Needed: the top and sides of an electrical housing that also carries a hot assembly of about 4 kg. Yearly number: 300.

The datum is where a pipe's axis meets the top face; x runs to the rear, z up.

- Four posts stand on the top at x = -75.9 and 78.1, y = ±77. Each has an M5 thread in its foot.
- This 25 mm pipe passes down at the datum through a rubber grommet made for a 30 mm hole in 1.2 mm sheet.
- The chassis below is 217 mm wide. Its rear face is at x = 109, its floor's underside at z = -124, and its front leans back 9° from x = -121.5 at the floor.
- The chassis has M3 threads on each side at (x, z): (92, -117), (102, -106), (102, -16), (-97, -117), (-111.6, -106), (-97.4, -16).
- Three M4 fixing points are needed under the top, for an earth and two cable clips.
- About 10 W from the electronics must leave by natural air flow, and fingers must stay out.

The posts need a flat deck and the chassis needs two closed sides, so the cover is a plain U with two bends. The grommet calls for 1.2 mm sheet. I use DC01, laser cut, folded and powder coated.

It is 220 mm wide outside, or 217.6 inside, which leaves 0.3 mm a side over the chassis. The front edges of the sides lean back 9° with the chassis and stand a little ahead of it. Their lower front corners are rounded to 5 mm.

The screw holes are 4 mm for M3, because twelve holes across two folded parts must line up after coating. The posts get 5.5 mm holes, and the three studs 4 mm.

For air, each side has a column of eight slots and one of five. Each slot is 60 x 2.4 mm, too narrow for a finger. Together the two sides open about 37 cm².

CAD program (CadQuery, mm):

```python
"""Cover. The origin is on the pipe's axis, 142 mm below the top face: z here is the brief's z plus 142."""

from math import radians, tan
import cadquery as cq

CLEAR = {3: 3.4, 4: 4.5, 5: 5.5}  # clearance holes


def square(half):
    return [(x, y) for x in (-half, half) for y in (-half, half)]


SIDE, STEEL = 220, 1.2
FOOT_H = 18
HOUSING_H, HOUSING_L, SLOPE = 124, 237, 9
DECK = FOOT_H + HOUSING_H
NOSE = SIDE / 2 - HOUSING_L  # the cover's lower front corner
NOSE_R, HEEL_R = 5, 1.5
REAR = SIDE / 2 - 1  # the chassis' rear face
FRONT = NOSE + 5.5  # foot of its front face
COVER_HOLE = 4
SCREW_IN = 7
SCREW_ROWS, FLOOR_SCREWS = (18, 108), (92, -97)  # above the floor; along it
COVER_SCREWS = [(FLOOR_SCREWS[0], FOOT_H + SCREW_IN), *[(REAR - SCREW_IN, FOOT_H + h) for h in SCREW_ROWS],
                (FLOOR_SCREWS[1], FOOT_H + SCREW_IN), *[(FRONT + h * tan(radians(SLOPE)) + SCREW_IN, FOOT_H + h) for h in SCREW_ROWS]]
VENT_L, VENT_W, VENT_PITCH, VENT_Z = 60, 2.4, 9.4, FOOT_H + 27
VENTS = {48: 8, -46: 5}  # middle of a column: slots in it
POST_THREAD = 5
LID_T = 1.2
LID_PLAY = 1
TRAY_INSET = LID_T + LID_PLAY  # twice the posts' offset to the rear
POSTS = [(x + TRAY_INSET / 2, y) for x, y in square(77)]  # their middle lies 1.1 behind the pipe's axis
GROMMET_HOLE = 30
STUD_D = 4
COVER_STUD = (-24, -60)
COVER_CLIPS = {(29, -24): -20, (30, 45): -50}  # the two cable clips' studs, each with its clip's turn, which the holes don't need


t, bend = STEEL, 2 * STEEL  # every bend has an inside radius of one thickness
drop = HOUSING_H - bend
rake = drop * tan(radians(SLOPE))

# the bent sheet, a channel along x
inside = (
    cq.Workplane("XY", origin=(NOSE, 0, FOOT_H))
    .box(HOUSING_L, SIDE - 2 * t, HOUSING_H - t, centered=(False, True, False))
    .edges("|X and >Z")
    .fillet(bend - t)
)
channel = (
    cq.Workplane("XY", origin=(NOSE, 0, FOOT_H))
    .box(HOUSING_L, SIDE, HOUSING_H, centered=(False, True, False))
    .edges("|X and >Z")
    .fillet(bend)
    .cut(inside)
)

# its outline from the side, with the raked front
outline = (
    cq.Workplane("XZ")
    .polyline([
        (NOSE, FOOT_H),
        (SIDE / 2, FOOT_H),
        (SIDE / 2, DECK),
        (NOSE + rake, DECK),
        (NOSE + rake, DECK - bend),
    ])
    .close()
    .extrude(SIDE, both=True)
    .edges("|Y and <X")
    .fillet(NOSE_R)
    .edges("|Y and >X and <Z")
    .fillet(HEEL_R)
)

screw_holes = cq.Workplane("XZ").pushPoints(COVER_SCREWS).circle(COVER_HOLE / 2).extrude(SIDE, both=True)
vents = (
    cq.Workplane("XZ")
    .pushPoints([(x, VENT_Z + k * VENT_PITCH) for x, count in VENTS.items() for k in range(count)])
    .slot2D(VENT_L, VENT_W)
    .extrude(SIDE, both=True)
)
deck_holes = (
    cq.Workplane("XY", origin=(0, 0, DECK))
    .circle(GROMMET_HOLE / 2)
    .pushPoints(POSTS)
    .circle(CLEAR[POST_THREAD] / 2)
    .pushPoints([COVER_STUD, *COVER_CLIPS])
    .circle(STUD_D / 2)
    .extrude(-t)
)

result = channel.intersect(outline).cut(screw_holes).cut(vents).cut(deck_holes)
```
